- One million a year of a ring for door-hinge thrust bearings. It stands on a fixed knuckle and carries balls under 300 N.
- Datum: the knuckle's end face, with heights towards the balls. The knuckle has a 7.0 mm bore and a rounded outer edge at 11.4 mm. Its curl covers 310° of the circle.
- A 6.75 mm pin passes through.
- Sixteen 1.5 mm balls run on an 8.7 mm circle, centres at 2.7 mm. The opposite race begins at 3.2 mm. No ball may escape into the bore.
- A sheet cup, 10.6 mm inside, has a rim from 0.2 to 0.6 mm with a 9.8 mm opening and 0.4 mm inside radius. The rim must retain the ring without rubbing in use.
- With the door off, the ring may hang 0.2 mm lower, and must ride over the knuckle's edge as the hinge slides together sideways.
- Greased, indoors.

Rolling contact needs a hard surface, so the ring is 16MnCr5, cold formed, case hardened and blackened. Its groove is coined to a 0.8 mm radius, slightly wider than the ball's, and is 0.25 mm deep.

A boss 9.5 mm across passes through the rim with 0.15 mm all round. The shoulder is 0.8 mm up, which gives 0.2 mm of play under the rim, and is 10.4 mm across so that the rim holds it. A 0.3 mm radius on the shoulder clears the cup's corner.

The ring is 2.2 mm high, so 1.0 mm remains to the opposite race, less than a ball. Its 7.0 mm bore clears the pin.

A 0.4 mm chamfer covers all of the boss that can hang out, so the knuckle's edge lifts the ring. That narrows the foot to about 18 mm² on the open curl, or 17 MPa at 300 N, and ends it right under the ball circle, which needs a life test.

CAD program (CadQuery, mm):

```python
"""Free race."""

import math

import cadquery as cq

T = 2.2
BARREL_D = 11.4
BORE = BARREL_D - 2 * T
BEARING_H = 5.8
CUP_T = 0.4
CUP_R = 0.4  # inside, at the floor and at the rim
RIM_RELIEF = 0.2  # the free race stands this far proud of the rim
RIM_PLAY = 0.2  # between the rim and the free race's shoulder
BALL_D = 1.5
RACE_PLAY = 0.1  # to the cup's wall
GROOVE_R = 0.8
GROOVE_DEPTH = 0.25
BOSS_D = 9.5
LEAD_IN = RIM_RELIEF + RIM_PLAY  # chamfers all of the boss that can hang out of the cup
BOSS_H = RIM_RELIEF + CUP_T + RIM_PLAY
SHOULDER_R = CUP_R - RACE_PLAY
RACE_D = BARREL_D - 2 * (CUP_T + RACE_PLAY)
RACE_H = (BEARING_H - CUP_T - BALL_D) / 2 + GROOVE_DEPTH
TRACK_R = (BORE + RACE_D) / 4
GROOVE_HALF_W = math.sqrt(GROOVE_R**2 - (GROOVE_R - GROOVE_DEPTH) ** 2)  # at the race's face

race = (
    cq.Workplane("XZ")
    .moveTo(BORE / 2, 0)
    .lineTo(BOSS_D / 2 - LEAD_IN, 0)
    .lineTo(BOSS_D / 2, LEAD_IN)
    .lineTo(BOSS_D / 2, BOSS_H)
    .lineTo(RACE_D / 2 - SHOULDER_R, BOSS_H)
    .tangentArcPoint((RACE_D / 2, BOSS_H + SHOULDER_R), relative=False)
    .lineTo(RACE_D / 2, RACE_H)
    .lineTo(TRACK_R + GROOVE_HALF_W, RACE_H)
    .threePointArc((TRACK_R, RACE_H - GROOVE_DEPTH), (TRACK_R - GROOVE_HALF_W, RACE_H))
    .lineTo(BORE / 2, RACE_H)
    .close()
    .revolve(360, (0, 0, 0), (0, 1, 0))
)

result = race
```
